A 22 kg sewer crawler rolls on four large wheels and needs 800 tyres a year for them. The tyre is fixed on a plain aluminium rim, 98 mm in diameter and 39 mm wide, whose axle runs 80 mm above a flat floor. It must grip wet, slimy concrete and clay, also in round pipes, where it stands on the outer edge of its tread. One wheel may carry half the weight and, for a moment, 15 Nm. Broken glass and sharp pipe joints are common, and the crew cannot reach a flat tyre 200 m into a pipe.

A tyre that must not go flat holds no air, so this one is solid: natural rubber from the 98 mm rim to a 150 mm carcass. It is compression moulded and then bonded. At 15 Nm the bond sees 306 N over 12,000 mm², about 0.03 MPa.

Knobs reach to 160 mm and stand 5 mm above the carcass, so slime can escape between them. There are four rows of 36, each knob 6 mm wide at the tip, and alternate rows are shifted by half a pitch so that the next row bites between two knobs. The outermost row falls away over the shoulder, where the tyre meets a curved wall. The mould's two halves form the outer rows, and four radial segments form the inner two. The knobs' flanks slope by 0.24 mm per millimetre to help the segments draw; near a segment's edge the rubber must still flex out.

CAD program (FreeCAD, mm):

```python
"""Tyre. Z is the wheel's axle; z counts outward from the crawler's centre plane, so the rim runs from 126 to 165."""

import FreeCAD as App
import Part
from FreeCAD import Vector

RIM_D = 98
RIM_IN = 126
RIM_OUT = 165
TYRE_D, CARCASS_D, KNOBS, KNOB_SIZE = 160, 150, 36, 6
KNOB_ROWS = (130.5, 139.5, 148.5, 157.5)
Z = Vector(0, 0, 1)


def region(points):
    """The face inside a closed run of points."""
    return Part.Face(Part.makePolygon(points + points[:1]))


def spin(profile):
    """Revolves a profile (radius, z) about Z."""
    return region([Vector(r, 0, z) for r, z in profile]).revolve(Vector(0, 0, 0), Z, 360)


def round_rim(shape, radius, size):
    """Fillets the circular edge of that radius."""
    edges = [e for e in shape.Edges if isinstance(e.Curve, Part.Circle) and abs(e.Curve.Radius - radius) < 1e-4]
    return shape.makeFillet(size, edges)


TYRE_BORE = RIM_D / 2 + 0.03
CARCASS = [(TYRE_BORE, RIM_IN), (CARCASS_D / 2 - 3.5, RIM_IN), (CARCASS_D / 2, RIM_IN + 9), (CARCASS_D / 2, RIM_OUT - 12), (CARCASS_D / 2 - 9, RIM_OUT), (TYRE_BORE, RIM_OUT)]
KNOB_ROOT, KNOB_SHOULDER, KNOB_TAPER = 64, 76, 0.24  # radii; the flanks slope so that the mould's segments draw


def knob_row(z):
    """The section of a row of knobs; the outer row falls away over the shoulder."""
    half, foot = KNOB_SIZE / 2, KNOB_SIZE / 2 + 0.6
    inner, outer = (TYRE_D / 2, TYRE_D / 2) if z != KNOB_ROWS[-1] else (TYRE_D / 2 - 0.8, KNOB_SHOULDER)
    return [(KNOB_ROOT, z - foot), (inner, z - half), (outer, z + half), (KNOB_ROOT, z + foot)]


# the knobs start inside the carcass, just clear of their neighbours
low, high = KNOB_ROOT + 4.5, TYRE_D / 2 + 1
flanks = [Vector(r, s * (KNOB_SIZE / 2 + KNOB_TAPER * (TYRE_D / 2 - r)), RIM_IN) for r, s in ((low, -1), (high, -1), (high, 1), (low, 1))]
blank = region(flanks).extrude(Z * (RIM_OUT - RIM_IN))

knobs = []
for row, z in enumerate(KNOB_ROWS):
    # half a turn keeps the ring's seam away from the knob
    ring = spin(knob_row(z)).rotated(Vector(0, 0, 0), Z, 180)
    knob = blank.common(ring).Solids[0]
    knobs += [knob.rotated(Vector(0, 0, 0), Z, (k + row % 2 / 2 + 0.25) * 360 / KNOBS) for k in range(KNOBS)]

tyre = spin(CARCASS)
tyre = round_rim(tyre, CARCASS_D / 2 - 3.5, 0.8)
tyre = round_rim(tyre, CARCASS_D / 2 - 9, 4)
tyre = tyre.multiFuse(knobs).removeSplitter()

result = tyre
Part.show(result)
```
